- Carries the two buffers that end the elbow's swing on a palletizing arm.
- Datum: the elbow's vertical axis, and the flat underside of the first link above it. The link, a steel tube 180 mm wide with a 5 mm wall, runs back to the column.
- A round housing of 250 mm diameter surrounds the axis at that level. It ends 12 mm below the underside; beneath it turns the second link's hub, 240 mm across.
- The second link turns underneath. It carries a striking block 40 mm wide, 40 mm high and 70 mm long (along the link), centred 155 mm from the axis.
- The second link's top is 55 mm below the first link's underside.
- Normal swing from straight out, seen from in front, facing the column: 140° to the left, 130° to the right. A buffer should touch within 1° past that and meet the block squarely at 4°. It must be spent before 8°: at 138° to the right, the head on the second link would reach the energy chain that hangs beside the first.
- Buffers: 40 mm diameter, 45 mm long, M8 stud of 12 mm. Each is spent after 18 mm of stroke, and pushes back with up to 25 kN.
- 60 a year.

The two buffers face opposite ways on the same path, so one solid bar between them can take both. I saw it from 60 × 50 mm S235 flat bar and weld it under the first link, against the housing. At 50 mm high it passes 5 mm above the second link, and it clears the hub by 5 mm.

Its middle line lies 155 mm from the axis, in the block's track. The ends are mitred so that each buffer is square to the block at 4° past the range: 180 − 144 = 36° on the left, 180 − 134 = 46° on the right. Each face stands 56.5 mm from the block's centre line at that point. That is half the block plus the buffer, squeezed by 8.5 mm. The other 9.5 mm of stroke are used up at 147.6° on the left and 137.3° on the right, before the 8° are reached.

This makes the bar 69 mm long beside the housing and 175 mm on the column side. Spread over its 60 × 50 mm section, 25 kN is about 8 MPa; the welds take it on into the link. They are loaded harder than the bar, because the push comes in slantwise and 29 mm below the link: 25 kN × 29 mm = 725 Nm tips the bar, and about 1100 Nm twists it. Fillets of 5 mm (3.5 mm throat) along the column side and both ends give 268 mm of weld on the link's flat underside. That is 27 MPa in plain shear and about 80 MPa with tipping and twist, where fillets on S235 bear about 200. The M8 threads are 14 mm deep.

The model, in OpenSCAD:

```openscad
/*
Stop bar. It lies across the first link's underside, against the round housing (the cup).

Origin: on the link's centre plane, at the bar's lower face, 50 below the link's underside and 155.1 from the elbow's axis.
+Y points to the column, +Z up, and +X to the right as seen from in front, facing the column.
*/

$fn = 96;
eps = 0.01;

PITCH = 1.25;  // M8, ISO 261 coarse
CORE = 6.8;  // tap drill
RUN_OUT = 2;  // pitches of drilled hole under a blind thread
SEAM = 0.1;  // gap at a weld
ELBOW_RANGE = [-140, 130];  // shorter on the side of the energy chain, which the head would reach at 138
ELBOW_BUFFER_H = 45;
ELBOW_BUFFER_M = 8;
ELBOW_BUFFER_STUD = 12;
CUP_D = 250;
STOP_BLOCK = [40, 70, 40];
STOP_BAR_W = 60;
STOP_BAR_H = 50;
STOP_BUFFER_Z = 21;
STOP_BAR_Y = (CUP_D + STOP_BAR_W) / 2 + SEAM;
STOP_GAP = STOP_BLOCK[0] / 2 + ELBOW_BUFFER_H - 8.5;
STOP_SLANTS = [for (end = ELBOW_RANGE) 180 - abs(end) - 4];  // left, right: a buffer touches within 1 degree past the range, stands square at 4 and is spent before 8

SIDES = [-1, 1];  // left, right
STOP_BAR_ENDS = [for (i = [0, 1])
    SIDES[i] * (STOP_BAR_Y * sin(STOP_SLANTS[i]) - STOP_GAP) / cos(STOP_SLANTS[i])];

// Blind hole down from the origin, open at the top
module hole(d, depth) {
    translate([0, 0, -depth])
        cylinder(d = d, h = depth + eps);
}

module tapped(m, depth) {
    hole(m, depth);
    hole(CORE, depth + RUN_OUT * PITCH);
}

function end_points(i) = [for (y = [-SIDES[i], SIDES[i]] * STOP_BAR_W / 2)
    [STOP_BAR_ENDS[i] + SIDES[i] * y * tan(STOP_SLANTS[i]), y]];

difference() {
    linear_extrude(STOP_BAR_H)
        polygon(concat(end_points(0), end_points(1)));

    for (i = [0, 1])
        translate([STOP_BAR_ENDS[i], 0, STOP_BUFFER_Z])
            rotate([0, SIDES[i] * 90, -SIDES[i] * STOP_SLANTS[i]])
                tapped(ELBOW_BUFFER_M, ELBOW_BUFFER_STUD + 2);
}
```
